On a small latch, a servo horn has to push a springy catch outward. Your piece sits on the horn and does the pushing.

Datum: the servo's shaft at the forearm's underside, x to the elbow, y to the catch, z down, in mm. The horn's arm is 1.6 thick with its upper face at z = 13.8. At rest it points 52° from x toward y, and it turns 70° further that way. It tapers from 6.8 wide at the shaft's axis to 4.8 at radius 15.3 and has a hole for an M1.6 screw at radius 13.2.

The catch's cam has its entry edge at (9.7, 23.1) and its crown at (0.5, 22.2), z = 6.5 to 7.3. At the end of the turn the crown must stand at y = 25.6. Pass the entry edge without striking it. The catch's hook fills the space down to z = 2.7.

Expect 10 N on the contact, which gets one turn of 0.25 PTFE tape, 5 wide. Two a year.

The push comes well off the horn's arm, so the piece wants to twist about its single screw. A saddle 0.8 mm deep fits over the arm with 0.2 mm of play, and a cheek on one edge takes the cam's push.

From this pad a ramp leads to an upright finger, which at rest waits on the elbow side, about 23 mm from the shaft. The finger starts at z = 3.3, clear of the hook. Its face leans inward by 24° from heel to nose, so the nose slips past the cam's entry edge and the heel makes the final lift onto the crown. The corners are rounded for the tape.

Bare of tape the finger is 6.4 × 1.9 mm. The cam presses about 1.4 mm from where the ramp supports it: 10 N × 1.4 mm over that section gives 4 MPa. That is low enough to print it upright in PLA, with the load across the layers. Layers of 0.1 mm keep the small saddle true.

The model, in CadQuery:

```python
"""Rear wedge."""

import math
import cadquery as cq

LATCH_TURN = 70  # shut to open
M1_6_HOLE = 1.8
LEAD_IN = 0.4
SERVO_UP = 6.8
SERVO_COLLAR_H = 4
SPLINE_H = 3
COLLAR_TOP = SERVO_UP + SERVO_COLLAR_H
SPLINE_TOP = COLLAR_TOP + SPLINE_H
HORN_HUB = 7.2
HORN_T = 1.6
HORN_WEB = 1.6
HORN_TOP = SPLINE_TOP + HORN_WEB
CROSS_HORN_R, CROSS_HORN_TIP, CROSS_HORN_ANGLE = 15.3, 4.8, 52
WEDGE_SCREW_R = 13.2
TAPE = 0.25
CAM_W = 22.2
NEAR_CROWN = 0.5
WEDGE_W, WEDGE_T, WEDGE_TAIL, WEDGE_NOSE, WEDGE_SADDLE = 5.6, 2, 6.5, 4.5, 0.8
SADDLE_CHEEK, SADDLE_PLAY = 4.3, 0.2  # the cheek's outside from the middle of the horn's arm, and the play across that arm
FINGER_LIFT, FINGER_LEAN = 3.4, 24  # at the crown, and its face's degrees inward from heel to nose
FINGER_SPAN, FINGER_T, FINGER_CORNER = 5.5, 2.4, 0.7  # between its corners' centres, and over the tape; at rest it stands aslant, not square to the forearm
FINGER_TIP, FINGER_FOOT, FINGER_TAPE_H = 3.3, 10.2, 5  # below the forearm's underside


def polar(r, angle, origin=(0, 0)):
    return origin[0] + r * math.cos(math.radians(angle)), origin[1] + r * math.sin(math.radians(angle))


def bearing(a, b):
    return math.degrees(math.atan2(b[1] - a[1], b[0] - a[0]))


def spot(place, x=0, y=0, z=0):
    return (place * cq.Location((x, y, z))).toTuple()[0]


def turn(angle):
    return cq.Location((0, 0, 0), (0, 0, 1), angle)


def finger_place(crown):
    """In its wedge: x runs along the finger's face from heel to nose, y inward. With the latch open, the heel stands on the crown."""
    reach = (crown, CAM_W + FINGER_LIFT)
    heel = turn(bearing((0, 0), reach) - LATCH_TURN) * cq.Location((math.hypot(*reach) - FINGER_CORNER, 0, FINGER_TIP))
    return heel * turn(90 + FINGER_LEAN) * cq.Location((FINGER_SPAN / 2, FINGER_T / 2 - FINGER_CORNER, 0))


def finger_section(inset=0):
    return (
        cq.Sketch()
        .rect(FINGER_SPAN + 2 * (FINGER_CORNER - inset), FINGER_T - 2 * inset)
        .vertices()
        .fillet(FINGER_CORNER - inset)
    )


REAR_FINGER = finger_place(NEAR_CROWN)


def horn_arm(reach, tip, height, play=0):
    root = HORN_HUB / 2 - 0.2
    half_tip = (tip + play) / 2
    return (
        cq.Workplane("XY")
        .moveTo(0, -root - play / 2)
        .lineTo(reach, -half_tip)
        .threePointArc((reach + half_tip, 0), (reach, half_tip))
        .lineTo(0, root + play / 2)
        .close()
        .extrude(height)
    )


finger = REAR_FINGER

screw = polar(WEDGE_SCREW_R, CROSS_HORN_ANGLE)
heading = bearing(screw, spot(finger))
nose = polar(WEDGE_NOSE, heading, screw)
edge = [polar(WEDGE_W / 2, heading + quarter, nose) for quarter in (-90, 90)]
knuckle = [spot(finger, end * FINGER_SPAN / 2)[:2] for end in (-1, 1)]
under_horn = HORN_TOP - HORN_T
pad_low, pad_high = under_horn - WEDGE_T, under_horn + WEDGE_SADDLE

pad = (
    cq.Workplane("XY")
    .box(WEDGE_NOSE + WEDGE_TAIL, WEDGE_W, pad_high - pad_low, centered=(False, True, False))
    .edges("|Z and <X")
    .fillet(LEAD_IN)
    .translate((-WEDGE_NOSE - WEDGE_TAIL, 0, 0))
    .rotate((0, 0, 0), (0, 0, 1), heading)
    .translate((*nose, pad_low))
)

# cheek that bears on the arm's edge as the cam pushes the finger back
cheek = (
    cq.Workplane("XY")
    .box(WEDGE_TAIL, SADDLE_CHEEK + CROSS_HORN_TIP / 2, pad_high - pad_low, centered=False)
    .edges("|Z")
    .fillet(LEAD_IN)
    .translate((-WEDGE_TAIL, -SADDLE_CHEEK, 0))
    .rotate((0, 0, 0), (0, 0, 1), CROSS_HORN_ANGLE)
    .translate((*screw, pad_low))
)

ends = [(edge, pad_low, pad_high), (knuckle, FINGER_TIP + FINGER_TAPE_H, FINGER_FOOT + WEDGE_SADDLE / 2)]
ramp = cq.Solid.makeLoft(
    [
        cq.Wire.makePolygon([cq.Vector(*a, low), cq.Vector(*b, low), cq.Vector(*b, high), cq.Vector(*a, high)], close=True)
        for (a, b), low, high in ends
    ],
    True,
)

finger_body = (
    cq.Workplane(cq.Plane(finger))
    .placeSketch(finger_section(TAPE))
    .extrude(FINGER_FOOT + WEDGE_SADDLE / 2 - FINGER_TIP)
)

# saddle that keys it to the horn's arm
saddle = (
    horn_arm(CROSS_HORN_R, CROSS_HORN_TIP, HORN_T, SADDLE_PLAY)
    .rotate((0, 0, 0), (0, 0, 1), CROSS_HORN_ANGLE)
    .translate((0, 0, under_horn))
)

screw_hole = cq.Workplane("XY", origin=(*screw, under_horn)).circle(M1_6_HOLE / 2).extrude(-2 * WEDGE_T)

result = pad.union(cheek).union(cq.Workplane(obj=ramp)).union(finger_body).cut(saddle).cut(screw_hole)
```
